Each of the four batteries in a combat robot needs something to keep it down in its steel channel when the robot is struck or thrown.

- The battery is 65 mm wide and 151 mm long and weighs 2.5 kg. A sponge beneath presses it upward.
- Its top lies 100 mm above the channel's floor.
- The channel is 76 mm wide outside. Its 4 mm walls stand 30 mm above the floor and can be tapped.
- Rubber-covered terminals begin 51.5 mm from the battery's middle, toward one end. Metal must stay well away from them.
- Blows reach 20 g in any direction.
- A battery must come out with hand tools.
- Four are needed a year.

A strap across the middle of the battery holds it evenly and stays well away from the terminals. With a 25 mm strip, 39 mm remain to the nearest rubber boot.

The strip is 2 mm mild steel with two bends, painted. At 20 g the battery pulls up with 2.5 x 196 = 490 N. It bears on the strip near its own edges, 6.5 mm inside the legs, so each corner sees 245 N x 6.5 mm = 1.6 N m. Over 16.7 mm³ that is 96 MPa, well under the 235 MPa yield.

The legs fit outside the channel, 76 mm apart, and reach down to 10 mm above its floor. Each has two 4.5 mm holes for M4 screws, 14 mm apart. With a single screw the hoop could swing fore and aft when the battery lurches. The holes are drilled in a jig, so any hoop fits any place.

The model, in CadQuery:

```python
"""Battery hoop, as it stands in the robot: z = 0 is the ground, 25 mm below the channel's floor, and y = 0 the battery's middle."""

import cadquery as cq

LEFT, RIGHT = -1, 1
SIDES = (LEFT, RIGHT)
CLEAR = {3: 3.4, 4: 4.5, 5: 5.5, 6: 6.6, 8: 9, 10: 11}  # clearance holes
BATTERY_H = 94
UNDERSIDE = 25  # the channel's floor, above the ground
SPINE_T = 4
SPINE_INSIDE = 68
SPINE_W = SPINE_INSIDE + 2 * SPINE_T
SPINE_SCREW_Z = 42
PAD_SQUEEZED = 6
BATTERY_TOP = UNDERSIDE + PAD_SQUEEZED + BATTERY_H
HOOP_W, HOOP_T, HOOP_R, HOOP_FOOT, HOOP_SCREW_PITCH = 25, 2, 3, 35, 14  # one over the middle of each battery, two screws a leg


def arch(width, top, radius):
    """Block from the hoop's feet up to top, with its upper corners rounded."""
    return (
        cq.Workplane("XY", origin=(0, 0, HOOP_FOOT))
        .box(width, HOOP_W, top - HOOP_FOOT, centered=(True, True, False))
        .edges("|Y and >Z")
        .fillet(radius)
    )


screw_holes = (
    cq.Workplane("YZ")
    .pushPoints([(e * HOOP_SCREW_PITCH / 2, SPINE_SCREW_Z) for e in SIDES])
    .circle(CLEAR[4] / 2)
    .extrude(SPINE_W, both=True)
)

hoop = (
    arch(SPINE_W + 2 * HOOP_T, BATTERY_TOP + HOOP_T, HOOP_R + HOOP_T)
    .cut(arch(SPINE_W, BATTERY_TOP, HOOP_R))
    .cut(screw_holes)
)

result = hoop
```
